Each of two spring contacts in a charging dock passes 0.8 A at 19 V to a floor robot, which makes 200,000 a year. From the axis of the 2.9 mm screw that clamps it flat on a circuit board, the board ends at 4.9 mm, a slot 13 mm wide and 2.2 mm high, centred on the contact's level, runs from 11 to 23 mm, and the docked robot's upright plate, 22 mm wide, stands at 30.7 mm and covers 3.2 to 9.7 mm below the board's upper face. The contact should press with 0.5 to 0.8 N, because the light dock tips easily; the robot may overrun by about 1 mm and docks several times a day for years.

The contact must be spring and conductor in one, so it is phosphor bronze, 0.2 mm thick and 8 mm wide, plated, and stamped and bent in a progressive die.

A flat leaf bends down by 5° at 6 mm from the screw, just beyond the board's edge, and runs out through the slot, on whose lower edge it lies. Its end bends down by 65° and then curls into a round nose of 2 mm inner radius, which slides on the plate without digging in. The nose touches about 7 mm below the board's upper face, well inside the plate's height.

A level leaf, 0.3 mm thick and pressed back by 0.3 mm, would give 0.42 mm per newton and so press with 0.7 N without friction. But it would sink as it bends, so the nose would rub down the plate, and this friction, 26 mm out from the board's edge, would hold the leaf up: each newton of it would take back 0.96 mm. At a friction coefficient of 0.2 only 0.42 − 0.2 × 0.96 = 0.23 mm per newton would be left, and the contact would press with 1.3 N, 0.5 N too much. A thinner strip alone won't do: when the robot rolls back from an overrun, the friction turns round, and at 0.25 mm, which is 1.73 times as soft, only 0.3 ÷ (1.73 × (0.42 + 0.2 × 0.96)) = 0.28 N would be left.

So the leaf lies on the slot's lower edge from the start and can't sink there. Free, it would hang 16.9 × tan 5° − 1.0 = 0.48 mm lower at the slot's mouth, so it still lies on the edge if the bend is 1° short, which is 0.3 mm there. As the edge lifts the leaf over some 19 mm from its clamp, the nose, 7 mm lower, comes forward by 1.5 × 0.48 ÷ 19 × 7 = 0.27 mm. The nose is therefore made to reach 30.88 mm from the screw; in the dock it reaches 31.15 mm, and the docked robot presses it back by 0.45 mm. It gets a film of contact grease when the dock is assembled. The contact gives about 0.72 mm per newton, and each newton of friction takes back or adds only 0.70 mm. At a coefficient of 0.2 it presses with 0.45 ÷ (0.72 − 0.14) = 0.78 N as the robot comes in and with 0.45 ÷ (0.72 + 0.14) = 0.52 N after it has rolled back. That leaves little room, so the force is to be measured both ways on the first samples. With the robot in its place, the stress is at most 0.78 × 6.3 ÷ 0.053 = 93 MPa, far below yield.

When the robot overruns by 1 mm, the force rises to 1.45 ÷ (0.72 − 0.14) = 2.5 N and the stress to about 2.5 × 6.3 ÷ 0.053 = 297 MPa. Spring-hard strip, which yields at about 500 MPa or more, bears that; soft strip would not. That case is to be tested.

CAD program (FreeCAD, mm):

```python
"""Dock contact."""

import math
import FreeCAD as App
import Part
from FreeCAD import Vector

CLEAR = 3.2
CONTACT_W = 8
CONTACT_T = 0.2
CONTACT_SCREW_R = 192
CONTACT_BENDS = (3, 65), (2, 55)  # inner radius and angle of the shoulder and the nose
CONTACT_DROP = 6, 5  # how far from the screw, clear of the board, the leaf bends down to the slot's lower edge, and by what angle
CONTACT_PRELOAD = 0.45  # how far the docked robot presses the nose back
CONTACT_SWAY = 0.27  # how far the nose comes forward as the slot's lower edge lifts the leaf
CONTACT_FLATS = 9, 3.5, 2  # twice the way from the foot's end to the screw's axis, shoulder to nose, and beyond the nose
PLATE_T = 0.4
PLATE_R = 160.9


def contact_reach():
    """Length of the sloping leg that brings the nose to the charging plate."""
    (r1, a1), (r2, _), (start, drop) = *CONTACT_BENDS, CONTACT_DROP
    a = math.radians(a1 + drop)
    nose_x = CONTACT_SCREW_R - PLATE_R - PLATE_T + CONTACT_PRELOAD - CONTACT_SWAY
    return (nose_x - start - (r1 + CONTACT_T) * math.sin(a) - CONTACT_FLATS[1] * math.cos(a) - (r2 + CONTACT_T) * (1 - math.sin(a))) / math.cos(math.radians(drop))


def outward(angle):
    """Unit normal of the leaf's upper face where the leaf slopes down by the angle."""
    a = math.radians(angle)
    return Vector(math.sin(a), 0, math.cos(a))


def make_dock_contact():
    """A leaf along +x from its screw hole, with its foot's top on z = 0, drawn free; its end bends down to a round nose, which gets a film of contact grease."""
    (r1, a1), (r2, a2), (start, drop), t = *CONTACT_BENDS, CONTACT_DROP, CONTACT_T

    # each flat's length, then the inner radius and angle of the bend after it
    sections = [
        (CONTACT_FLATS[0] / 2 + start, r1, drop),  # foot
        (contact_reach(), r1, a1),  # leg and shoulder
        (CONTACT_FLATS[1], r2, a2),  # slant and nose
        (CONTACT_FLATS[2], 0, 0),
    ]
    p, angle = Vector(-CONTACT_FLATS[0] / 2, -CONTACT_W / 2, 0), 0
    upper, lower = [], []
    first = Part.LineSegment(p - outward(0) * t, p).toShape()
    for length, r, bend in sections:
        n = outward(angle)
        q = p + Vector(n.z, 0, -n.x) * length
        upper.append(Part.LineSegment(p, q).toShape())
        lower.append(Part.LineSegment(p - n * t, q - n * t).toShape())
        p = q
        if bend:
            centre = p - n * (r + t)
            normals = [outward(angle + bend * k) for k in (0, 0.5, 1)]
            upper.append(Part.Arc(*[centre + m * (r + t) for m in normals]).toShape())
            lower.append(Part.Arc(*[centre + m * r for m in normals]).toShape())
            p = centre + normals[2] * (r + t)
            angle += bend
    last = Part.LineSegment(p, p - outward(angle) * t).toShape()

    profile = Part.Face(Part.Wire([first] + upper + [last] + lower[::-1]))
    leaf = profile.extrude(Vector(0, CONTACT_W, 0))
    return leaf.cut(Part.makeCylinder(CLEAR / 2, 3 * t, Vector(0, 0, -2 * t)))


result = make_dock_contact()
Part.show(result)
```
